- Closes the lower end of the lift housing on a dip coater, so that no grease drips towards the bath.
- Datum: the joint with the housing, on the screw's axis. The cap lies below it; y counts to the rear.
- Housing: outline 60 mm wide, from y = −24 to +42, corners 2 mm. Four M4 threads, 10 mm deep, at x = ±24.5, y = −12 and +36.
- A brake 37 mm across hangs 6 mm below the joint, and its screw heads reach 9 mm.
- Sealing strip: comes down the front face. It is held there by a clamp 12 mm high, with M3 screws at x = ±19, 8 mm below the joint.
- Carries no drive load. Solvent vapour outside.
- Below it there is free air.
- 24 a year.

The brake hangs out of the housing, so a flat plate won't do. The cap is 20 mm high, with a round pocket 40 mm across and 15 mm deep. That leaves 1.5 mm around the brake, 6 mm under its screw heads, and a 5 mm floor without any hole.

The height also gives the strip's clamp a full seat: it spans 2 to 14 mm below the joint. Its two M3 threads are 5.5 mm deep and end in solid metal, well clear of the pocket.

It is milled from 6061-T6 flat bar in two set-ups, and the clamp's holes are drilled in a jig. A folded sheet cap would be lighter, but would have no metal for those threads.

The outline follows the housing. Four M4 screws go up from below, with heads sunk 8 mm; 20 mm screws then take 8 mm of thread.

The model, in CadQuery:

```python
"""End cap. z counts up from its underside; the joint with the housing is at z = 20."""

import cadquery as cq

BODY_W, BACK, FRONT, BODY_R = 60, 42, -24, 2
END_Z, END_CAP_H = 553, 20
END_SCREW_X, END_SCREW_Y = 24.5, (-12, 36)
END_POCKET_D, END_POCKET_DEEP = 40, 15  # room for the brake
STRIP_CLAMP_X = 19
STRIP_CLAMP_Z = END_Z + 12
PITCH = {2.5: 0.45, 3: 0.5, 4: 0.7, 5: 0.8, 6: 1, 8: 1.25, 10: 1.5, 12: 1.5}
CLEAR = {2.5: 2.9, 3: 3.4, 4: 4.5, 5: 5.5, 6: 6.6, 8: 9}
COUNTERBORE = {3: 6, 4: 8, 5: 10, 6: 11, 8: 14}
BOTH = (-1, 1)

END_SCREWS = [(s * END_SCREW_X, y) for y in END_SCREW_Y for s in BOTH]
END_CAP_STRIP_HOLES = [(s * STRIP_CLAMP_X, STRIP_CLAMP_Z - END_Z) for s in BOTH]

underside = cq.Workplane("XY")
joint = cq.Workplane("XY", origin=(0, 0, END_CAP_H))
front = cq.Workplane("XZ", origin=(0, FRONT, 0))

cap = (
    cq.Workplane("XY")
    .moveTo(0, (FRONT + BACK) / 2)
    .rect(BODY_W, BACK - FRONT)
    .extrude(END_CAP_H)
    .edges("|Z")
    .fillet(BODY_R)
)

cap = cap.copyWorkplane(joint).circle(END_POCKET_D / 2).cutBlind(-END_POCKET_DEEP)

# M4 clearance holes, counterbored from the underside
cap = cap.copyWorkplane(underside).pushPoints(END_SCREWS).circle(CLEAR[4] / 2).cutBlind(END_CAP_H)
cap = cap.copyWorkplane(underside).pushPoints(END_SCREWS).circle(COUNTERBORE[4] / 2).cutBlind(8)

# M3 tapped holes in the front, each with its deeper pilot
pilot_d = round(3 - PITCH[3] + 0.01, 1)
pilot_depth = 5.5 + 2 * PITCH[3]
cap = cap.copyWorkplane(front).pushPoints(END_CAP_STRIP_HOLES).circle(3 / 2).cutBlind(-5.5)
cap = cap.copyWorkplane(front).pushPoints(END_CAP_STRIP_HOLES).circle(pilot_d / 2).cutBlind(-pilot_depth)

result = cap
```
